Wanted: an end stop for the bar supports of a squat rack. It closes the support's front end and keeps a barbell from rolling off. Datum: the middle of the support's end.

- The support is a steel tube, 50 × 50 × 2 mm. Its end is cut so that the stop leans out by 10 degrees. The two are welded.
- A rubber pad on the tube has its surface 30 mm above the datum.
- Bar shafts are 25 to 32 mm thick. The stop should reach the top of the thickest, yet let the lifter put the bar in from the front without lifting it much higher.
- A shove presses the bar against the stop with 300 N, 16 mm above the pad.
- Hands and thighs brush past it.
- Each rack has four: 40,000 a year.

Height comes first. The plate is about 95 mm high and starts 31 mm below the datum along its own slope, so its top stands 33 mm above the pad. That just covers a 32 mm shaft and asks for no extra lift.

The shove acts 21 mm above the tube's top: 300 × 21 = 6.3 Nm. There the plate is 64 mm wide, and at 4 mm thick its modulus is 172 mm³, so the stress is 37 MPa. S235 is enough.

At its widest it measures 79 mm, so it stands out some 14 mm beyond each side of the tube and 4 to 6 mm below it. That leaves a ledge for the weld all round. The outline is a rounded triangle of arcs with no corner to catch a hand or thigh.

It is blanked flat, since the lean is in the tube's cut, and tumbled to break the edges.

The model, in CadQuery:

```python
"""Tip plate, lying flat. Its lower edge stands on the origin; the brief's datum is at y = 31, on the face z = 0 that meets the tube."""

from math import cos, radians, sin
import cadquery as cq

WALL = 2  # of the support's tube
ARC_FLAT = WALL  # between two arcs
TIP_T = 4
TIP_ARCS = [(16, 108), (76, 7), (24, 166), (64, 22)]


def polar(length, angle):
    return cq.Vector(length * cos(radians(angle)), length * sin(radians(angle)))


def egg(arcs):
    """Arcs (start, middle, end) of a rounded triangle that stands on the origin, from the arcs of its right half."""
    at, heading, half = cq.Vector(0, 0), 0, []
    for angle, radius in arcs:
        centre = at + polar(radius, heading + 90)
        half.append([centre + polar(radius, heading - 90 + turn) for turn in (0, angle / 2, angle)])
        heading += angle
        at = half[-1][-1] + polar(ARC_FLAT, heading)
    right = [[(p.x - at.x, p.y) for p in arc] for arc in half]
    return right + [[(-x, y) for x, y in reversed(arc)] for arc in reversed(right)]


arcs = egg(TIP_ARCS)
thickness = TIP_T

outline = cq.Workplane("XY").moveTo(*arcs[-1][-1])
for start, middle, end in arcs:
    outline = outline.lineTo(*start).threePointArc(middle, end)

result = outline.close().extrude(thickness)
```
